Inside a robot's wrist, drive has to turn a right angle from a hollow shaft, through which another shaft passes. The gear goes on a 20 mm seat with a 3 x 3 x 10 mm key that stands 1.2 mm out; from the face of the bearing behind it, a circlip closes the space at 13 mm, and the axes cross at 28 mm. It may touch only the bearing's inner ring, which is 23.8 mm across; at one of its two places the housing's lip, 28 mm in bore, stands 1.5 mm past the bearing's face. It meshes one to one with a straight-toothed gear of 20 teeth, module 2 and 20° pressure angle. Expect up to 3 N m and about 5,700 rpm, in gear oil, in a chamber of 58 mm bore; there are two in each robot, so 2,000 a year.

The mating gear fixes the teeth: 20, straight, module 2 on a 45° cone. What is left to solve is the thin metal between them and a 20 mm bore.

A standard keyway for this bore would cut too deep, so the 3 mm key gets a groove only 1.4 mm deep. At the small end that leaves about 1.3 mm under the tooth roots. At the back, the boss may be only 23.6 mm wide to stay on the inner ring, which leaves 0.4 mm over the middle of the keyway and 0.3 mm at its corners. I therefore flare it at 45° to 27.6 mm within 2 mm of length, which also keeps the gear 0.5 mm off the housing's lip.

The tooth force is small, 3 N m on an 18 mm radius or about 170 N, but speed and long running call for hard flanks. So it is 16MnCr5, turned, with milled teeth and broached keyway, then case-hardened and ground in the bore and on the flanks. The teeth run at 12 m/s, and straight bevel teeth that aren't ground are usually kept to about 5 m/s. Bore, keyway and boss are masked before carburising, or the 0.3 mm at the keyway's corners would turn hard right through and could crack. The outside is 42 mm, which leaves 8 mm all round in the chamber.

The part in CadQuery (millimetres):

```python
"""Hollow mitre gear."""

import math
import cadquery as cq


def polar(radius, angle, centre=(0, 0)):
    return (centre[0] + radius * math.cos(math.radians(angle)), centre[1] + radius * math.sin(math.radians(angle)))


KEYWAY = {10: (3, 1.4), 14: (5, 2.3), 19: (6, 2.8), 20: (3, 1.4), 24: (8, 3.3), 30: (3, 1.4)}  # by bore: width and depth in the hub; the 20 and 30 mm shafts are hollow and too thin for a full key, so they take the 3 mm one
MITRE_MODULE, MITRE_TEETH, MITRE_MOUNT, MITRE_LENGTH, MITRE_OUTER, MITRE_BOSS, MITRE_LAND = 2, 20, 28, 13, 42, 2, 1.8
MITRE_ADDENDUM, MITRE_DEDENDUM, MITRE_BACKLASH = 1.7, 2.3, 0.16
MITRE_TOE = MITRE_MOUNT - MITRE_LENGTH


def keyway(d, low, high):
    width, depth = KEYWAY[d]
    return cq.Workplane("XY", origin=(0, 0, low)).box(d / 2 + depth, width, high - low, centered=(False, True, False))


def gap_angle(radius, module, teeth, backlash):
    """Half the angle, in degrees, of the gap between two involute teeth of 20 degrees."""
    pitch, pressure = module * teeth / 2, math.radians(20)
    roll = math.acos(min(pitch * math.cos(pressure) / radius, 1))
    return math.degrees((math.pi * module / 2 + backlash) / (2 * pitch) - (math.tan(pressure) - pressure) + math.tan(roll) - roll)


def mitre_flank(count):
    """Points up one flank of a mitre gear's gap, on the back cone laid flat, from the back cone's apex."""
    cone = MITRE_MODULE * MITRE_TEETH / math.sqrt(2)
    radii = [cone - MITRE_DEDENDUM + (MITRE_DEDENDUM + MITRE_ADDENDUM + 0.3) * k / (count - 1) for k in range(count)]
    return [polar(r, gap_angle(r, MITRE_MODULE, 2 * cone / MITRE_MODULE, MITRE_BACKLASH)) for r in radii]


def mitre_blank(d):
    """The outside of a mitre gear, from its back to its toe. Its boss bears on the inner ring only, and flares at 45 degrees over the keyway."""
    cone = MITRE_MODULE * MITRE_TEETH / math.sqrt(2)
    slope = (cone + MITRE_ADDENDUM) / (cone - MITRE_ADDENDUM)
    return [(d / 2 + MITRE_LAND, 0), (d / 2 + MITRE_LAND + MITRE_BOSS, MITRE_BOSS), (MITRE_OUTER / 2, MITRE_BOSS), (MITRE_OUTER / 2, MITRE_MOUNT - MITRE_OUTER / 2 / slope), (MITRE_TOE * slope, MITRE_LENGTH)]


def mitre_gap():
    sections = []
    for share in (0.6, 1.25):
        right = [(up * share, across * share) for up, across in mitre_flank(9)]
        left = [(up, -across) for up, across in right]
        apex = MITRE_MOUNT - MITRE_MODULE * MITRE_TEETH * share
        back = cq.Plane(origin=(0, 0, apex), xDir=(1, 0, 1), normal=(-1, 0, 1))
        section = cq.Workplane(back).spline(right).lineTo(*left[-1]).spline(left[-2::-1], includeCurrent=True).close()
        sections.append(section.val())
    return cq.Solid.makeLoft(sections, True)


d = 20
edge = 0.3

bore = [(d / 2 + edge, MITRE_LENGTH), (d / 2, MITRE_LENGTH - edge), (d / 2, edge), (d / 2 + edge, 0)]
blank = cq.Workplane("XZ").polyline([*mitre_blank(d), *bore]).close().revolve(360, (0, 0), (0, 1))

gap = mitre_gap()
gaps = cq.Workplane("XY").polarArray(0, 180 / MITRE_TEETH, 360, MITRE_TEETH).eachpoint(lambda loc: gap.moved(loc))

result = blank.cut(gaps).cut(keyway(d, 0, MITRE_LENGTH))
```
